A small solar car has a spruce deck, 101.6 mm wide and 4.8 mm thick, with its grain lengthwise, and this wall stiffens it across the grain at mid-length. It stands on edge in a housing 5.2 mm wide and 1.6 mm deep that crosses the whole deck, and a solar panel passes 53 mm above the deck there. Hot-melt glue in the housing and along both sides of the wall's foot holds the deck to the wall, and gives when the deck swells. A hand can press on the middle of the deck with 50 N, which goes to bearings near the side edges; the car is used outdoors in dry weather, and 3,000 walls are needed a year.

Across its grain, spruce takes only a few MPa. Carried by a 100 mm strip of deck alone, the hand's load would give 50 x 101.6 / 4 / 384 = 3.3 MPa, too close to that.

The wall is spruce as well, but its grain runs across the car. It is 30.2 mm high, with 1.6 mm of that in the housing, and has a section modulus of 730 mm³. Alone it would carry the same moment at 1.7 MPa, along its strong direction.

It is 4.8 mm thick, which leaves 0.4 mm in the housing for paint and uneven sheet. A plain strip, sawn to the deck's width and painted, needs no other work.

The model, in build123d:

```python
"""Cross wall."""

from build123d import *

DECK_W = 101.6
DECK_T = 4.8
WALL_H = 28.6
DADO_DEPTH = 1.6

with BuildPart() as wall:
    with BuildSketch():
        Rectangle(DECK_W, DECK_T)
    extrude(amount=WALL_H + DADO_DEPTH)

result = wall.part
```
